An aluminium bar, 50 mm wide and 563 mm long, supports sheet in front of a press brake, and this part carries the bar on top of an upright steel web 12 mm thick. With the web's front end as datum, the web's top edge runs 210 mm back, and the bar, which must come off for replacement, reaches from 265 mm in front to 298 mm behind; its underside lies 12 mm above the web. A sheet may put 75 kg on the bar's front tip, and there are two such arms on each of 150 machines a year, so 300 pieces.

The bar has to come off and the web is only 12 mm thick, so an M8 screw in its edge would have only 2 mm of steel on either side. A flat piece, welded on the web and longer than it at both ends, gives the screws room from below.

It is 283 mm long and extends 28 mm in front of the web and 45 behind. Two 9 mm holes for M8 screws lie 14 mm before the web and 25 behind it, where a key reaches the heads. At 56 mm it is a little wider than the bar.

A load of 736 N at the tip tilts the bar over the front edge, 237 mm behind the tip. The rear screw, 263 mm further back, holds it with 736 x 237 / 263 = 663 N, and the front edge carries 1,399 N. Beside the web this gives 1,399 x 28 / (56 x 12² / 6) = 29 N/mm². S235 is enough. Flat bar is stocked 50 and 60 mm wide but not 56, so the piece is laser-cut from 12 mm plate, with its two holes.

CAD program (FreeCAD, mm):

```python
"""Arm saddle. The web's front end lies at y = -360 and its top edge at z = 933; y runs toward the back."""

import FreeCAD as App
import Part
from FreeCAD import Vector

Z = Vector(0, 0, 1)

CLEAR = {4: 4.5, 5: 5.5, 6: 6.6, 8: 9, 10: 11, 12: 13.5, 16: 17.5, 20: 22, 24: 26, 30: 33}

DIE = 60
DIE_SEAT = 930
SLIDER_FRONT = -150
ARM_BAR_W = 50
ARM_SADDLE_T = 12
WEB_FRONT = -360
ARM_BAR_Z = (945, DIE_SEAT + DIE)
ARM_BAR_SCREWS = [Vector(0, y, ARM_BAR_Z[0] - ARM_SADDLE_T) for y in (WEB_FRONT - 14, SLIDER_FRONT + 25)]

width = ARM_BAR_W + 6
front, back = WEB_FRONT - 28, SLIDER_FRONT + 45
saddle = Part.makeBox(width, back - front, ARM_SADDLE_T, Vector(-width / 2, front, ARM_BAR_Z[0] - ARM_SADDLE_T))
saddle = saddle.cut([Part.makeCylinder(CLEAR[8] / 2, ARM_SADDLE_T, p, Z) for p in ARM_BAR_SCREWS])

result = saddle
Part.show(result)
```
